Inside the hollow foot of a welding robot, a bundle of cables must be held so that the twisting of the machine above never reaches their connector. The part is screwed up against a machined face, 14.5 mm above the floor, with two M5 threads 22 mm apart; that face reaches 11 mm outward from the line of the screws. The bundle crosses parallel to that line, 43 mm inward from the midpoint between the screws and above the level of the face, and is held by a standard tie 4.8 mm wide. Expect 20 N from the cables, some dust, and 400 pieces a year.

Everything can lie in one plane, so this is a flat laser-cut blank of 3 mm DC01 with no bend. Zinc protects it in a foot that is open to the floor.

A strip 17 mm wide takes the two 5.5 mm holes and ends 9 mm outside their line, within the 11 mm of machined face. From it an arm 14 mm wide runs inward to the bundle. At its root, 20 N × 35 mm on a section of 14 × 3 mm gives 700/21 = 33 MPa, well below the yield of this steel.

The arm ends in a neck 18 mm wide with a notch 4 mm deep on each side. The notches are 7 mm long, so the 4.8 mm tie drops in and can't slide off along the cables. With the plate and M5 heads, 6.5 mm remain above the floor.

The model, in build123d:

```python
"""Base bracket, drawn in the flat: z = 0 is its underside, which sits 11.5 mm above the floor.
x points outward, with the line of the screws at x = 93 and the middle of the bundle at x = 50."""

import math
from typing import NamedTuple
from build123d import *

LEAD = 0.5  # lead-in chamfer of seats and pilots
PITCH = {3: 0.5, 4: 0.7, 5: 0.8, 6: 1, 8: 1.25, 10: 1.5, 12: 1.75}
CLEAR = {3: 3.4, 4: 4.5, 5: 5.5, 6: 6.6, 8: 9, 10: 11}
CORD_WIDTH = 3


def grid(us, vs):
    return [(u, v) for u in us for v in vs]


def box(u0, v0, u1, v1, r=0):
    return [(u0, v0, r), (u1, v0, r), (u1, v1, r), (u0, v1, r)]


def disc(d, centre=(0, 0)):
    return box(centre[0] - d / 2, centre[1] - d / 2, centre[0] + d / 2, centre[1] + d / 2, d / 2)


def mirrored(half, index=1):
    """An outline from its half: the other half has that coordinate negated."""
    flip = lambda p: tuple(-v if i == index else v for i, v in enumerate(p))
    return [*half, *[flip(p) for p in reversed(half) if p[index]]]


def turned(points, angle, centre=(0, 0)):
    c, s = math.cos(math.radians(angle)), math.sin(math.radians(angle))
    return [(centre[0] + p[0] * c - p[1] * s, centre[1] + p[0] * s + p[1] * c, *p[2:]) for p in points]


def bends(points):
    """Each corner (u, v, radius) of a closed outline, with its two directions and its turn (+ where it is convex)."""
    spots = [Vector(p[0], p[1]) for p in points]
    sense = math.copysign(1, sum(a.cross(b).Z for a, b in zip(spots, spots[1:] + spots[:1])))
    for p, before, here, after in zip(points, spots[-1:] + spots[:-1], spots, spots[1:] + spots[:1]):
        a, b = (here - before).normalized(), (after - here).normalized()
        yield here, p[2] if len(p) > 2 else 0, a, b, sense * math.atan2(a.cross(b).Z, a.dot(b)), sense


def outline(points):
    """The face within corners (u, v) or (u, v, radius)."""
    arcs = []
    for here, r, a, b, turn, _ in bends(points):
        reach = r * math.tan(abs(turn) / 2)
        middle = here + (b - a).normalized() * (r / math.cos(turn / 2) - r) if reach > 1e-6 else None
        arcs.append((here - a * reach, middle, here + b * reach))
    edges = []
    for (start, middle, end), following in zip(arcs, arcs[1:] + arcs[:1]):
        if middle is not None:
            edges.append(Edge.make_three_point_arc(start, middle, end))
        if (following[0] - end).length > 1e-6:
            edges.append(Edge.make_line(end, following[0]))
    return Face(Wire(edges))


def spot(axis, at, p):
    """The point at that level of the axis; p gives the other two coordinates in their order."""
    rest = list(p[:2])
    rest.insert("xyz".index(axis[-1]), at)
    return Vector(*rest)


def way(axis):
    return spot(axis, -1 if axis[0] == "-" else 1, (0, 0))


def across(axis, at):
    """The sketch plane at that level of the axis."""
    return {"x": Plane.YZ.offset(at), "y": Plane.XZ.offset(-at), "z": Plane.XY.offset(at)}[axis[-1]]


def facing(axis, at, p=(0, 0)):
    """The place of a part whose z points along the axis."""
    return Location(Plane(spot(axis, at, p), x_dir=across(axis, at).x_dir, z_dir=way(axis)))


def prism(axis, points, start, end):
    return Solid.extrude(across(axis, start) * outline(points), way(axis[-1]) * (end - start))


def lathe(profile, place=Location()):
    """The solid of revolution of corners (radius, z) or (radius, z, fillet)."""
    return place * Solid.revolve(Plane.XZ * outline(profile), 360, Axis.Z)


class Holes(NamedTuple):
    """Holes in the face at level, which looks along up.
    kind: drill, tap (blind), tap through, ream, counter (flat floor), seat (H7, with a lead-in), sink (countersunk to its mouth),
    groove (for an O-ring of bore d)."""
    kind: str
    up: str
    level: float
    at: list
    d: float
    depth: float
    cored: float = 0  # diameter of the hole that is there before
    mouth: float = 0

    def solids(self):
        r, deep = self.d / 2, -self.depth
        if self.kind == "groove":
            return [place * lathe(box(r, deep, r + CORD_WIDTH, 1)) for place in self.places()]
        wall = [(r, 0), (r, deep)]
        if self.kind == "tap":
            core = (self.d - PITCH[self.d]) / 2
            wall += [(core, deep), (core, deep - 2 * PITCH[self.d])]
        if self.kind == "ream":
            wall += [(r - 0.1, deep), (r - 0.1, deep - 0.6)]
        if self.kind == "seat":
            wall[:1] = [(r + LEAD, 0), (r, -LEAD)]
        if self.kind == "sink":
            wall[:1] = [(self.mouth / 2, 0), (r, r - self.mouth / 2)]
        point = 0.6 * wall[-1][0] * (self.kind == "ream")  # of the drill
        tool = lathe([(0, 1), (wall[0][0], 1), *wall[wall[0][0] == wall[1][0]:], (0, wall[-1][1] - point)])
        return [place * tool for place in self.places()]

    def places(self, rise=0):
        """Where a screw sits whose head bears so far above the face."""
        return [facing(self.up, self.level, p) * Pos(0, 0, rise) for p in self.at]

    def threads(self):
        return [{"male": False, "d": self.d, "pitch": PITCH[self.d], "from": list(p.position), "to": list(p.position - way(self.up) * self.depth)}
                for p in self.places() if self.kind.startswith("tap")]


def machine(features):
    """Cuts the features from the part being built."""
    for feature in features:
        add(feature.solids(), mode=Mode.SUBTRACT, clean=False)


TIE_LUG_Z = 14.5
LUG_SCREWS = Holes("tap", "-z", TIE_LUG_Z, grid([93], [-11, 11]), 5, 10)


class Sheet(NamedTuple):
    """A laser-cut blank; taps are (thread, points); each bend is (a point on its line, direction to its flange, angle), with an inside radius of one thickness;
    each tick is (u, length), engraved from the edge v = 0."""
    thick: float
    points: list
    windows: list = ()
    taps: list = ()
    bends: list = ()
    ticks: list = ()


def holes(d, points):
    return [disc(d, p) for p in points]


LOW_TIE = (50, 0, 30)
TIE_NECK = mirrored([(13, 3.5, 1), (9, 3.5, 1), (9, -3.5, 1), (13, -3.5, 1), (13, -8, 1)], 0)
BASE_BRACKET = Sheet(3, [(102, 20, 3), (102, -24, 3), (LOW_TIE[0] - 13, -24, 3), *turned(TIE_NECK, 180, LOW_TIE[:2]), (LOW_TIE[0] + 13, -10, 2), (85, -10, 2), (85, 20, 3)],
                     holes(CLEAR[5], LUG_SCREWS.at))
s = BASE_BRACKET

with BuildPart() as piece:
    extrude(Face(outline(s.points).outer_wire(), [outline(w).outer_wire() for w in s.windows]), s.thick, dir=(0, 0, 1))
    machine(Holes("tap through", "+z", s.thick, points, d, s.thick) for d, points in s.taps)
    for u, length in s.ticks:
        add(prism("z", box(u - 0.1, -length, u + 0.1, 1), s.thick - 0.3, s.thick), mode=Mode.SUBTRACT)
    for at, heading, angle in s.bends:
        allowance = math.radians(angle) * 1.38 * s.thick
        line = Pos(*at) * Rot(0, 0, heading) * Pos(-allowance / 2, 0)
        flat = line.inverse() * piece.part
        hinge = Axis((0, 0, 2 * s.thick), (0, -1, 0))
        edge = (flat & prism("x", box(-500, -9, 500, 9), -500, 0)).faces().sort_by(Axis.X)[-1]
        flange = (flat & prism("x", box(-500, -9, 500, 9), allowance, 500)).translate((-allowance, 0, 0)).rotate(hinge, angle)
        add(line * prism("x", box(-500, -9, 500, 9), 0, 500), mode=Mode.SUBTRACT)
        add([line * Solid.revolve(edge, angle, hinge), line * flange])

result = piece.part
```
